The two halves of a carrier's chassis swing 4° each way about a cross hinge, and this post, which stands on the rear half, has to end the swing in both directions. Taking the top of its pad as zero, with an M12 thread on the post's axis, the hinge lies 56 mm up and 105 mm ahead, and a bar of the front half fills the height from 28 to 53 mm, with a slot 23 mm wide and 27 mm long round the post; a cap with a 32 mm spigot sits on the post's top and is the stop on the bar's upper face. If the drive wheels hang over a hole under full load, each post pushes up on the bar with about 5.4 kN; 1,600 are needed a year, for dusty indoor use.

Two heights do the whole job, so the post is a plain turned piece of C45, drilled through at 13.5 mm for an M12 screw and blackened.

The 34 mm foot ends in a shoulder that meets the bar from below. Its far edge is 122 mm from the hinge and rises 122 × sin 4° = 8.5 mm, so the shoulder stands at 19.4 mm, 8.6 mm under the bar. The cap's far edge is 121 mm out and drops 8.4 mm, so the post ends at 61.5 mm, 8.5 mm above the bar.

Between them a 20 mm neck passes the slot with 1.5 mm at each side and 3.5 mm lengthwise, where the swing carries it about 2 mm. The shoulder overlaps the slot's sides by 5.5 mm, so it cannot slip into the slot.

CAD program (FreeCAD, mm):

```python
"""Limit post."""

import math
import FreeCAD as App
import Part
from FreeCAD import Vector


def sin(a):
    return math.sin(math.radians(a))


def cos(a):
    return math.cos(math.radians(a))


HINGE = (80, 132)
HINGE_RANGE = 4
SPRING_Y = 185
POST_Z = 76
BAR_Z = 104
BAR_T = 25
POST_D = 34
POST_NECK = 20
LIMIT_SPIGOT_D = 32
POST_SHOULDER_Z = round(HINGE[1] + (BAR_Z - HINGE[1] - (SPRING_Y + POST_D / 2 - HINGE[0]) * sin(HINGE_RANGE)) / cos(HINGE_RANGE) - 0.05, 1)
POST_TOP_Z = round(HINGE[1] + (BAR_Z + BAR_T - HINGE[1] + (SPRING_Y + LIMIT_SPIGOT_D / 2 - HINGE[0]) * sin(HINGE_RANGE)) / cos(HINGE_RANGE) + 0.05, 1)
CLEAR = {3: 3.4, 4: 4.5, 5: 5.5, 6: 6.6, 8: 9, 10: 11, 12: 13.5}

POST_OUTSIDE = [(POST_D / 2 - 0.5, 0), (POST_D / 2, 0.5), (POST_D / 2, POST_SHOULDER_Z - POST_Z), (POST_NECK / 2, POST_SHOULDER_Z - POST_Z), (POST_NECK / 2, POST_TOP_Z - POST_Z - 0.5), (POST_NECK / 2 - 0.5, POST_TOP_Z - POST_Z)]
profile = [(CLEAR[12] / 2, 0), *POST_OUTSIDE, (CLEAR[12] / 2, POST_TOP_Z - POST_Z)]

wire = Part.makePolygon([Vector(x, 0, z) for x, z in profile + profile[:1]])
solid = Part.Face(wire).revolve(Vector(0, 0, 0), Vector(0, 0, 1), 360)

result = solid
Part.show(result)
```
